Design the propeller that turns clockwise, seen from above, on a 130 g toy quadcopter with four rotors.

- Thrust: 0.32 N at 3,800 rpm for no more than 5.3 mN m; 0.52 N at 4,850 rpm.
- Datum: top of the upper shaft bearing, z = 0, in mm.
- Shaft: 3 round up to z = 1.1, then a 2.3 square with rounded corners up to z = 8.1. It has an M1.6 thread in its end for a screw 5 long, head 3.2 across, with 3.8 of thread to be engaged.
- The propeller stands on the bearing and may touch only its inner ring. The outer ring begins at 5.2 diameter.
- The motor housing rises to z = 1.6, out to 21.4 from the axis. The hub enters it through a hole of 7 diameter. Within that, the bearing's seat, 5.97 in bore, rises to z = 0.5.
- The nearest rotor axes are 152 away, with equal propellers.
- It will strike grass, walls and fingers. Owners replace it with a screwdriver.
- 200,000 a year.

A large disc needs the least power, and the neighbours limit it to less than 152 mm. At 138 mm across, 14 mm remains between discs. PP bends when it strikes something, and injection moulding forms the twisted blades in one shot.

Each blade is widest near the root, with a chord of about 23 mm at 21 mm radius. Its angle falls from 27° there to about 16° at the tip, because the tip moves faster. Thickness falls from 1.5 mm at the hub to 0.9 mm.

The hub is 20.1 mm tall and lifts the blades about 7 mm clear of the motor housing. Its 4.9 mm nose stays inside the outer ring. A slot across the nose keeps the mould gate's scar off the bearing.

A 2.35 mm square socket takes the torque. The screw sits deep in a recess, on a web 1.2 mm thick, which leaves 3.8 mm of thread in the shaft. Thrust and torque are to be tested.

The shaft also takes this propeller's mirror image, which two of the four rotors carry. An owner who swaps them gets a rotor that pushes down, and the craft tips over at take-off. So both blades have "CW" on their upper face near the hub, 3 mm high and raised 0.2 mm, and an owner can replace like with like. The mirror image's designer is asked for "CCW" in the same place, of the same height and relief.

The part in build123d (millimetres):

```python
"""Propeller CW. The brief's datum, the top of the upper shaft bearing, lies at z = 16.9 here."""

import functools
import math
from build123d import *

BOSS_DRAFT = 1
BEARING_BORE = 3
BEARING_WIDTH = 2.5
BEARING_Z = (-1.6, 14.4)
SHAFT_TOP = 25
SQUARE = 2.3
SQUARE_LENGTH = 7
PROP_THREAD = 1.6
PROP_R = 69
HUB_D = 6.1
HUB_BOTTOM, HUB_TOP = BEARING_Z[1] + BEARING_WIDTH, 37
HUB_NOSE_D, HUB_NOSE = 4.9, 0.8
HUB_WEB = 1.2
HUB_RECESS = 3.7
BLADE = [(0, 2.8, 36, -2.8, 36, 0, 1.5), (3.5, 5, 36.8, -3.6, 34.8, 0.3, 1.5), (7, 5.9, 37.2, -6.2, 32.6, 0.9, 1.4),
         (17.5, 5.6, 37, -14.4, 26.6, 2.4, 1.2), (21, 5.4, 37, -15.2, 26.3, 2.6, 1.1), (70, 3, 37, -8, 33.8, 1.2, 0.9)]
BLADE_TIP = [(PROP_R - 10, -10.2), (PROP_R - 5, -8.6), (PROP_R - 2.2, -6.2), (PROP_R - 0.4, -2.2), (PROP_R, 1), (PROP_R - 1.5, 4)]
BLADE_STEP = 3.5
BLADE_EDGE = 0.75
MARK_R, MARK_SIZE, MARK_RELIEF = 14, 4.2, 0.2  # at this font size capitals are 3 high
BOTTOM = (Align.CENTER, Align.CENTER, Align.MIN)


def slope(angle):
    return math.tan(math.radians(angle))


def along(line, x):
    """The height at x of the straight line through two points."""
    (x0, z0), (x1, z1) = line
    return z0 + (z1 - z0) * (x - x0) / (x1 - x0)


def tapered(outline, z0, z1, draft=BOSS_DRAFT):
    """A prism with that outline at z0, which narrows toward z1."""
    face = outline.faces()[0].moved(Location((0, 0, z0)))
    with BuildPart() as prism:
        extrude(face if face.normal_at().Z * (z1 - z0) > 0 else -face, amount=abs(z1 - z0), taper=draft)
    return prism.part


def post(d, z0, z1, draft=BOSS_DRAFT, x=0, y=0):
    """A round boss or core pin of diameter d at z0, which narrows toward z1."""
    r0, r1 = d / 2, d / 2 - abs(z1 - z0) * slope(draft)
    with BuildPart() as boss:
        with Locations((x, y, min(z0, z1))):
            if draft:
                Cone(*((r0, r1) if z1 > z0 else (r1, r0)), abs(z1 - z0), align=BOTTOM)
            else:
                Cylinder(r0, abs(z1 - z0), align=BOTTOM)
    return boss.part


def oblong(x0, x1, y0, y1, corner=0):
    with BuildSketch() as outline:
        with Locations(((x0 + x1) / 2, (y0 + y1) / 2)):
            RectangleRounded(abs(x1 - x0), abs(y1 - y0), corner) if corner else Rectangle(abs(x1 - x0), abs(y1 - y0))
    return outline.sketch


def pad(x0, x1, y0, y1, z0, z1, draft=0, corner=0):
    """A rib, pad or pocket with that rectangle at z0."""
    return tapered(oblong(x0, x1, y0, y1, corner), z0, z1, draft)


def blade_stations():
    """From tip to tip: x, the edge toward -y, the edge toward +y, camber, thickness."""
    count = round(BLADE[-1][0] / BLADE_STEP)
    for k in range(-count, count + 1):
        r = abs(k) * BLADE_STEP
        a, b = next((a, b) for a, b in zip(BLADE, BLADE[1:]) if r <= b[0])
        lead_y, lead_z, trail_y, trail_z, camber, thick = (along(((a[0], p), (b[0], q)), r) for p, q in zip(a[1:], b[1:]))
        edges = ((trail_y, trail_z), (lead_y, lead_z)) if k >= 0 else ((-lead_y, lead_z), (-trail_y, trail_z))
        yield k * BLADE_STEP, *edges, camber, thick


def camber_line(first, last, camber, edge=0, middle=0):
    """Three points of a blade's section, raised by edge at its ends and by middle between them."""
    return (first[0], first[1] + edge), ((first[0] + last[0]) / 2, (first[1] + last[1]) / 2 + camber + middle), (last[0], last[1] + edge)


@functools.cache
def make_propeller_ccw():
    with BuildPart() as propeller:
        for x, first, last, camber, thick in blade_stations():
            rise = (last[1] - first[1]) / (last[0] - first[0])
            edge = BLADE_EDGE * math.hypot(1, rise) / 2
            with BuildSketch(Plane.YZ.offset(x)):
                with BuildLine():
                    back = Spline(*camber_line(first, last, camber, edge, thick / 2))
                    face = Spline(*reversed(camber_line(first, last, camber, -edge, -thick / 2)))
                    Line(back @ 1, face @ 0)
                    Line(face @ 1, back @ 0)
                make_face()
        loft()
        with BuildSketch(Plane.XY.offset(HUB_BOTTOM)):  # raked tips
            with BuildLine():
                tip = Spline(*BLADE_TIP)
                Polyline(tip @ 1, (PROP_R + 3, BLADE_TIP[-1][1]), (PROP_R + 3, BLADE_TIP[0][1] - 5), tip @ 0)
            tip_waste = make_face()
            add(tip_waste.rotate(Axis.Z, 180))
        extrude(amount=HUB_TOP, mode=Mode.SUBTRACT)
        add([post(HUB_D, HUB_TOP - 2.5, HUB_BOTTOM + HUB_NOSE, 0.6), post(HUB_D, HUB_TOP - 2.5, HUB_TOP, 5)])
        add(post(HUB_NOSE_D, HUB_BOTTOM, HUB_BOTTOM + HUB_NOSE, -5))  # bears on the inner ring only
        add(pad(-1, 1, -HUB_D, HUB_D, HUB_BOTTOM, HUB_BOTTOM + HUB_NOSE, 5), mode=Mode.SUBTRACT)  # keeps the gate's scar off the bearing
        add(post(HUB_RECESS + 0.2, HUB_TOP + 2, SHAFT_TOP + HUB_WEB, 0.6), mode=Mode.SUBTRACT)
        add(post(PROP_THREAD + 0.2, SHAFT_TOP, SHAFT_TOP + HUB_WEB, 0), mode=Mode.SUBTRACT)
        add(post(BEARING_BORE + 0.15, HUB_BOTTOM, SHAFT_TOP - SQUARE_LENGTH + 0.3, 1.5), mode=Mode.SUBTRACT)
        with BuildSketch(Plane.XY.offset(SHAFT_TOP)):  # the square that takes the torque
            Circle(BEARING_BORE / 2 + 0.02)
            Rectangle(SQUARE + 0.05, SQUARE + 0.05, mode=Mode.INTERSECT)
        extrude(amount=-SQUARE_LENGTH, mode=Mode.SUBTRACT)
    return propeller.part


@functools.cache
def make_propeller_cw():
    with BuildPart() as plain:
        add(make_propeller_ccw())
        mirror(about=Plane.XZ, mode=Mode.REPLACE)
    with BuildPart() as propeller:
        with BuildSketch(Plane.XY.offset(HUB_BOTTOM)):  # tells it from its mirror image; on both blades, for balance
            with PolarLocations(MARK_R, 2):
                Text("CW", MARK_SIZE)
        extrude(amount=HUB_TOP)
        add(plain.part.moved(Location((0, 0, MARK_RELIEF))), mode=Mode.INTERSECT)  # the letters follow the blades' upper faces
        add(plain.part)
    return propeller.part


result = make_propeller_cw()
```
